A sheet steel cover slides down over a 5 mm upright plate on an oil skimmer, and its lips hold the plate's outer face at both side edges; this part sits on the cover's side wall, holds the plate's inner face with 0.5 mm of play, and guides the plate in as the cover comes down. From the wall's inner face, the plate's edge is 1.25 mm away and the moving belt 35 mm away, and an oil chute leaves 160 mm of height free above the tank lid. One design must serve the left and right walls, 600 pieces a year, in oil and coolant splashes, and each piece may take 59 N, half the unit's weight, when the unit is carried tipped.

An angle does this job: one leg lies on the wall for spot welding, the other stands up behind the plate. I cut it by laser from 1.5 mm DC01, bend it, and let it be powder coated with the cover.

The standing leg is 14 mm high, so it laps the plate's edge by 12.75 mm and stays 21 mm from the belt. With 59 N at its tip, the root sees 59 x 12.5 / (80 x 1.5² / 6) = 25 MPa. The other leg is 16 mm wide and leaves 13 mm of flat for the welds.

The lower end has to catch the plate, so it flares away by 25 degrees over 12 mm, which widens the mouth by about 5 mm. Both ends are flared, so the same piece can be turned round for the opposite wall. Each flare uses only the outer 9 mm of the leg, and its bend therefore stays 2 mm clear of the angle's own bend.

The model, in CadQuery:

```python
"""Runner. With the lip it forms the channel in which the cover slides onto the motor plate; both ends flare, so it serves either side.
Drawn lying down: z = 0 is the inner face of the cover's wall, y = 0 is the face towards the plate, and x runs upright in use."""

import math

import cadquery as cq

SHEET = 1.5
CORNER_R = 2 * SHEET
RUNNER_L = 80
RUNNER_W = 16
RUNNER_H = 14
FLARE_L, FLARE_W, FLARE_ANGLE = 12, 9, 25

# Bent sheet, open towards +Y and +Z
runner = (
    cq.Workplane("YZ")
    .moveTo(0, RUNNER_H)
    .lineTo(0, CORNER_R)
    .tangentArcPoint((CORNER_R, 0), relative=False)
    .lineTo(RUNNER_W, 0)
    .lineTo(RUNNER_W, SHEET)
    .lineTo(CORNER_R, SHEET)
    .tangentArcPoint((SHEET, CORNER_R), relative=False)
    .lineTo(SHEET, RUNNER_H)
    .close()
    .extrude(RUNNER_L / 2, both=True)
)

# Outer strip of the standing leg, drawn in plan from the middle to the flared end
knee = RUNNER_L / 2 + SHEET
angle = math.radians(FLARE_ANGLE)
bend_end = (knee + CORNER_R * math.sin(angle), CORNER_R * (1 - math.cos(angle)))
flare = (
    cq.Workplane("XY", origin=(0, 0, RUNNER_H - FLARE_W))
    .moveTo(0, 0)
    .lineTo(knee, 0)
    .tangentArcPoint(bend_end, relative=False)
    .polarLine(FLARE_L, FLARE_ANGLE)
    .polarLine(SHEET, FLARE_ANGLE + 90)
    .polarLine(FLARE_L, FLARE_ANGLE + 180)
    .tangentArcPoint((knee, SHEET), relative=False)
    .lineTo(0, SHEET)
    .close()
    .extrude(FLARE_W)
)

result = runner.union(flare).union(flare.mirror("YZ"))
```
